A small steel hatch closes the plug compartment in a robot's wrist, and it needs a seal. Datum is the hatch's centre.

The hatch is 86 × 102 mm with 6 mm corners and only 2 mm thick. Four M4 button-head screws hold it, at 70 × 90 mm. It covers a window of 70 × 72 mm with 11 mm corners, centred, in a milled aluminium face. Cables are fed through that window, so nothing may stick into it.

Dust, splashed coolant and oil must stay out, to IP54; there is no pressure. The hatch comes off for service and goes back on, often with the same seal. Quantity: 400 a year.

With no pressure behind it, a flat gasket is enough, and a flat face needs no groove. Nitrile stands up to coolant and oil, and at this number it is cut from sheet on the laser without a tool.

The sheet is 1 mm thick and is squeezed to about 0.8 mm. That 20 % would take up small unevenness, but a 2 mm hatch is too limp to keep it up between the screws. Solid nitrile needs about 1 MPa for it at the least, which makes 16 N per mm of length on the two 8 mm bands together. Over the 90 mm between screws, that load would bow the steel by about 1.1 mm, over five times the 0.2 mm squeeze. So midway along those sides the rubber is hardly pressed, and splashes can get in. The hatch's designer is therefore asked for 5 mm steel instead of 2 mm, with M4 × 14 screws, which reach 8 mm into the aluminium. The same load then bows the hatch by only 0.07 mm, which leaves 0.13 mm of squeeze midway. The hatch becomes 3 mm higher and about 0.2 kg heavier; the gasket's shape stays the same.

The outline follows the hatch, so no edge hangs out to be caught. The opening matches the window and leaves the cables' way free. This gives a sealing band 8 mm wide on two sides and 15 mm on the other two, where the screws are. The 4.5 mm holes keep more than 9 mm from the window's round corners, so coolant that creeps in along a screw still has rubber to pass. The holes also hold the gasket in place when the hatch is refitted.

The part in CadQuery (millimetres):

```python
"""Hatch gasket."""

import cadquery as cq

GASKET = 1  # squeezed to 0.8 under a 5 mm hatch; one of 2 mm would bow off it between the screws
CLEAR = {3: 3.4, 4: 4.5, 5: 5.5, 6: 6.6, 8: 9, 10: 11, 12: 13.5}


def corners(w, h, x=0, y=0):
    return [(x + i * w / 2, y + j * h / 2) for i, j in ((1, 1), (-1, 1), (-1, -1), (1, -1))]


def oblong(w, h, radius):
    """A rectangle with round corners."""
    return cq.Sketch().rect(w, h).vertices().fillet(radius)


HATCH = (86, 102, 6)
HATCH_WINDOW = (70, 72, 11)
HATCH_SPOTS = corners(70, 90)
thickness = GASKET
d = CLEAR[4]

window = cq.Workplane("XY").placeSketch(oblong(*HATCH_WINDOW)).extrude(thickness)

result = (
    cq.Workplane("XY")
    .placeSketch(oblong(*HATCH))
    .extrude(thickness)
    .cut(window)
    .faces(">Z")
    .workplane(origin=(0, 0, 0))
    .pushPoints(HATCH_SPOTS)
    .hole(d)
)
```
